Two concentric hoops of 6 mm mild steel rod form the frame of a wall clock. The "12" at the top also has to hold them together.

- Hoop centrelines are at radii of 260 and 327 mm from the clock's centre. Their front crowns lie in one plane, and the number sits on them.
- The clock hangs from the outer hoop right behind this number, so it may have to pass the full 77 N, four times the clock's weight, to the inner hoop.
- It must read as a gold "12" from 10 m, which asks for 50 mm of height or more.
- Its ends may not pass the outer edge of the outer rod or the inner edge of the inner rod.
- No joint marks on the front.
- 2,000 a year, in batches of a few hundred.

The crowns are 67 mm apart, so digits 69 mm high reach just past both and are easily read at 10 m. They are laser cut from 2 mm mild steel, which welds to the rods from behind, in the grooves beside the crowns.

Two loose digits would need aligning and would each hang on their own small welds. I join them with a common foot, 5.5 mm high between the digits. It lies along the inner rod, whose curve it covers past the crown over the middle 45 mm. At the top the 1 and the 2 each touch the outer rod.

The narrowest contact is the tip of the 1, 4 mm wide. Even with all 77 N on it, the direct pull is 77 / (4 × 2), about 10 MPa. The 1's stem is 12 mm wide. Tumbling takes off the cut edge before welding; gold paint follows the frame's powder coat.

The part in CadQuery (millimetres):

```python
"""Numeral twelve, face up.

The origin is 293.5 above the clock's centre, midway between the hoops; z = 0 lies on their front crowns.
"""

import cadquery as cq

NUMERAL_T = 2
TWELVE = [
    [(30, -34.5)], [(33, -15)], [(30.5, -15)], [(28, -20.5), (22, -22.5)], [(4, -22.5)],
    [(13, -12.5), (25, -4.5), (33, 5), (35, 15), (30, 28), (17, 34.5), (4, 29), (-1, 16), (1.5, 8),
     (7, 5), (13, 9.5), (12.5, 17), (6, 20)],
    [(8, 25), (14, 27.5), (20.5, 24), (22.5, 14), (17.5, 2), (8, -8), (0, -18), (-5, -29)],
    [(-9, -29)], [(-12, -28), (-13.5, -25)], [(-13.5, 34.5)], [(-17.5, 34.5)],
    [(-20, 27), (-24, 23), (-32, 21)], [(-32, 16.5)], [(-25.5, 16.5)], [(-25.5, -25)],
    [(-27, -28), (-30, -29)], [(-35, -29)], [(-35, -34.5)],
]


def outline(strokes):
    """The closed wire of a loop of strokes: one point draws a line, several a smooth curve."""
    sketch = cq.Workplane("XY").moveTo(*strokes[-1][-1])
    for stroke in strokes:
        if len(stroke) == 1:
            sketch = sketch.lineTo(*stroke[0])
        else:
            sketch = sketch.spline(stroke, includeCurrent=True)
    return sketch.close()


result = outline(TWELVE).extrude(NUMERAL_T)
```
